Design the guide that keeps a small model car on its steering wire; the car carries two, and one car is built a year. The wire is 0.8 mm thick, is fixed at both ends and runs 5 to 15 mm above the track. The guide hangs from a flat face, 19 mm across the car and 40 mm along it, 18.3 mm above the track. Pupils set the car over the wire and slide it to the right, with at most 5 N on each guide; the wire must then stay in under steering loads of about 0.5 N, yet come out when the car is lifted. Keep at least 2 mm above the track. The front axle, 3.2 mm thick, crosses 27.5 mm ahead of the face's middle.

The wire has no free end to thread, so the guide must open and close by its own spring. I cut it from 0.5 mm PET on the laser and bend it hot.

An 18 mm spine carries three fingers on each edge. The right ones, bent 145°, form a ramp from 15.6 down to 3.8 mm above the track, which covers the wire's whole height range and leads it down as the car slides. The left ones, bent 100°, are a wall that ends 2.8 mm above the track. Between ramp and wall is a slit of 0.6 mm, narrower than the wire, so the wire has to snap through. Side loads push it against the ramp or the wall, away from the slit; lifting the car draws it down and out. Separate fingers, 10.5 mm wide, flex one by one. The snap force needs a test.

The part in build123d (millimetres):

```python
"""Guide comb. A flat spine with a row of springy fingers on each edge, which close to a slit at the bottom.
The origin is the middle of the spine's top, which lies against the face 18.3 above the track; x runs to the car's right, y forward and z up.

The car is set astride the wire and slid to the right: the wire runs down the ramp, meets the wall and snaps up inside, at under 2.5 N.
Sideways loads wedge it away from the slit; lifting the car draws it down and out, at under 1 N."""

from build123d import *

COMB_T, COMB_R, SPINE_W = 0.5, 1, 18
WALL_BEND, WALL_L = 100, 14  # the left fingers lean in, and end 2.8 above the track
RAMP_BEND, RAMP_L = 145, 20.5  # the right fingers slope from 15.6 down to 3.8 above the track, and leave a slit of 0.6 for a wire of 0.8
FINGERS, FINGER_W, FINGER_PITCH = 3, 10.5, 14.3
COMB_L = (FINGERS - 1) * FINGER_PITCH + FINGER_W
DOWN = Align.CENTER, Align.CENTER, Align.MAX
LEFT, RIGHT = SIDES = -1, 1

with BuildPart() as comb:
    Box(SPINE_W, COMB_L, COMB_T, align=DOWN)
    for side, bend, length in ((LEFT, WALL_BEND, WALL_L), (RIGHT, RAMP_BEND, RAMP_L)):
        axis = Axis((side * SPINE_W / 2, 0, -COMB_T - COMB_R), (0, side, 0))
        with BuildSketch(Plane.YZ.offset(side * SPINE_W / 2)) as roots:
            with Locations((0, -COMB_T / 2)), GridLocations(FINGER_PITCH, 0, FINGERS, 1):
                Rectangle(FINGER_W, COMB_T)
        revolve(axis=axis, revolution_arc=bend)
        extrude(roots.sketch.rotate(axis, bend), length, dir=Vector(side, 0, 0).rotate(axis, bend))

result = comb.part
```
